At the far end of a robot's traverse, 2.7 m from the driving pulley, an 8 mm pitch toothed belt, 30 mm wide, turns back on itself with its teeth inward. Design the wheel it turns on. The belt's pitch line must run at a radius of 50.9 mm, as on the driving pulley, and its tooth tips lie 4.08 mm inside that line. The wheel turns on two sealed ball bearings, 20 x 42 x 12 mm, about a fixed axle between two cheeks 44 mm apart; the frame leaves a radius of 54 mm free. The two belt runs may together pull with 2.5 kN, at 300 rpm. The hall is dusty but dry, and 150 wheels are made a year.

The wheel only guides the belt, so it needs no teeth. A plain tread under the tooth tips does it: 101.9 mm less twice 4.08 mm is 93.7 mm in diameter. That keeps the belt's two runs parallel and saves cutting grooves.

A flange at each side, 2 mm thick and 102 mm across, keeps the belt on. They stand 34 mm apart, which gives the belt 2 mm at each side, and stay 3 mm inside the free radius. The wheel is 38 mm wide in all, so 3 mm remain at each cheek for spacers.

As the wheel turns round a fixed axle, the load travels round the outer rings, and these must not creep. Their seats are bored 0.01 mm under size. A lip of 38 mm bore between them gives each ring a 2 mm shoulder.

It is turned from a 6061 slug. Each bearing carries about 1.25 kN.

The model, in FreeCAD:

```python
"""X idler."""

import math
import FreeCAD as App
import Part
from FreeCAD import Vector

LEAD_IN = 0.5
BEARING_PRESS = 0.01
BEARING_6004 = (20, 42, 12, 27)
BELT_PITCH = 8
TOOTH_SINK = 1.5
TOOTH_D = 5.16
X_TEETH = 40
X_PITCH_R = X_TEETH * BELT_PITCH / math.tau
X_IDLER_D = 102
X_IDLER_W = 38
IDLER_FLANGE_T = 2


def profile(*points):
    """A turned half section of (diameter, z); a third number chamfers that corner."""
    out = []
    for k, (d, z, *chamfered) in enumerate(points):
        here = Vector(d / 2, 0, z)
        for other in (points[k - 1], points[(k + 1) % len(points)]) if chamfered else ():
            out.append(here + (Vector(other[0] / 2, 0, other[1]) - here).normalize() * chamfered[0])
        if not chamfered:
            out.append(here)
    return out


def turn(section):
    face = Part.Face(Part.makePolygon(section + [section[0]]))
    return face.revolve(Vector(0, 0, 0), Vector(0, 0, 1), 360)


def idler_profile(pitch_r, flange_d, width, bearing):
    """A plain flanged roller under the belt's teeth, with a bearing seat in each face."""
    tread, half, bore, lip = 2 * (pitch_r - TOOTH_SINK) - TOOTH_D, width / 2, bearing[1] - BEARING_PRESS, bearing[1] - 4
    return profile((bore, -half, LEAD_IN), (flange_d, -half, LEAD_IN), (flange_d, IDLER_FLANGE_T - half), (tread, IDLER_FLANGE_T - half), (tread, half - IDLER_FLANGE_T), (flange_d, half - IDLER_FLANGE_T),
                   (flange_d, half, LEAD_IN), (bore, half, LEAD_IN), (bore, half - bearing[2]), (lip, half - bearing[2]), (lip, bearing[2] - half), (bore, bearing[2] - half))


X_IDLER_PROFILE = idler_profile(X_PITCH_R, X_IDLER_D, X_IDLER_W, BEARING_6004)

result = turn(X_IDLER_PROFILE)
Part.show(result)
```
